- Connects one end of an AA cell to a soldered wire. The same piece serves a plus end, touched by the cell's pip, and a minus end, where a 4.8 mm coil spring is soldered on.
- Datum: the cell's axis, at the flat end wall of a plastic battery bay.
- The bay's roof is 7.5 mm above the axis and 1.2 mm thick. A slot through it at the wall measures 3.6 x 0.6 mm.
- At the plus end a rib starts 5 mm to one side of the axis.
- The wire, 0.9 mm over its insulation, arrives above the roof.
- Current: up to 1.5 A. The piece must stay put when cells are changed.
- 400,000 a year, two in each toy.

It has to conduct, take solder and be bent once, so it is blanked from 0.4 mm brass strip and nickel plated against tarnish.

The pad is 9 mm wide: 4.5 mm to each side of the axis, just clear of the rib. It reaches from 3.6 mm below the axis up to the roof, so both pip and spring land well inside it.

A 3.4 mm tab goes up through the slot, its tip narrowed to find the way in. The pad's shoulders stop 0.08 mm short of the roof, where the radii at the tab's foot meet the slot's edges, and the tab is then bent over by 45 degrees above it. That holds the contact without a screw or glue. A 1.2 mm eye, 2 mm from the tip, takes the stripped wire for soldering. The blank's corners have a radius of 0.3 mm.

The model, in build123d:

```python
"""End contact, as fitted. y counts up from the ground: the cell's axis is at x = 0, y = 19.6. The bay's end wall is at z = 0.4, and the cell lies toward -z."""

from functools import cache
from math import radians
from build123d import *

RIB = 1.2
CELL_PITCH = 15
BAY_ROOF = 27.1
CONTACT_T, CONTACT_W, CONTACT_FOOT, CONTACT_TAB, CONTACT_TOP = 0.4, 9, 16, 3.4, 32.3
CONTACT_EYE, CONTACT_R, CONTACT_BEND = (CONTACT_TOP - 2, 1.2), 0.3, 45  # the tabs are bent over once they are through the roof


def contact_outline(cells):
    """A battery contact in the flat, x along the bay's end and y up: a pad behind each cell, each with a tab through the roof."""
    span = (cells - 1) * CELL_PITCH / 2
    tabs = [point for x in ([span, -span][:cells]) for point in ((x + CONTACT_TAB / 2, BAY_ROOF), (x + CONTACT_TAB / 2, CONTACT_TOP - 1), (x + CONTACT_TAB / 4, CONTACT_TOP),
                                                               (x - CONTACT_TAB / 4, CONTACT_TOP), (x - CONTACT_TAB / 2, CONTACT_TOP - 1), (x - CONTACT_TAB / 2, BAY_ROOF))]
    edge = span + CONTACT_W / 2
    return [(-edge, CONTACT_FOOT), (edge, CONTACT_FOOT), (edge, BAY_ROOF), *tabs, (-edge, BAY_ROOF)]


def flat_contact(cells):
    with BuildPart() as plate:
        with BuildSketch() as flat:
            Polygon(*contact_outline(cells), align=None)
            fillet(flat.vertices(), CONTACT_R)
            if cells == 1:
                with Locations((0, CONTACT_EYE[0])):
                    Circle(CONTACT_EYE[1] / 2, mode=Mode.SUBTRACT)
        extrude(amount=CONTACT_T)
    return plate.part


CONTACT_FOLD = Axis((0, BAY_ROOF + RIB + 0.1, -CONTACT_T), (-1, 0, 0))
CONTACT_ALLOWANCE = radians(CONTACT_BEND) * 1.5 * CONTACT_T
ON_TAB = Pos(CONTACT_FOLD.position) * Rot(-CONTACT_BEND, 0, 0) * Pos(-CONTACT_FOLD.position) * Pos(0, -CONTACT_ALLOWANCE)


def contact(cells):
    """A contact as fitted, its tabs bent over the bay's roof."""
    blank, fold = flat_contact(cells), Plane.ZX.offset(CONTACT_FOLD.position.Y)
    with BuildPart() as tabs:
        add(blank)
        split(bisect_by=fold.offset(CONTACT_ALLOWANCE), keep=Keep.TOP)
    with BuildPart() as plate:
        add(blank)
        split(bisect_by=fold, keep=Keep.BOTTOM)
        revolve(plate.faces().group_by(Axis.Y)[-1], CONTACT_FOLD, CONTACT_BEND)
        add(ON_TAB * tabs.part)
    return plate.part


@cache
def make_end_contact():
    return contact(1)


result = make_end_contact()
```
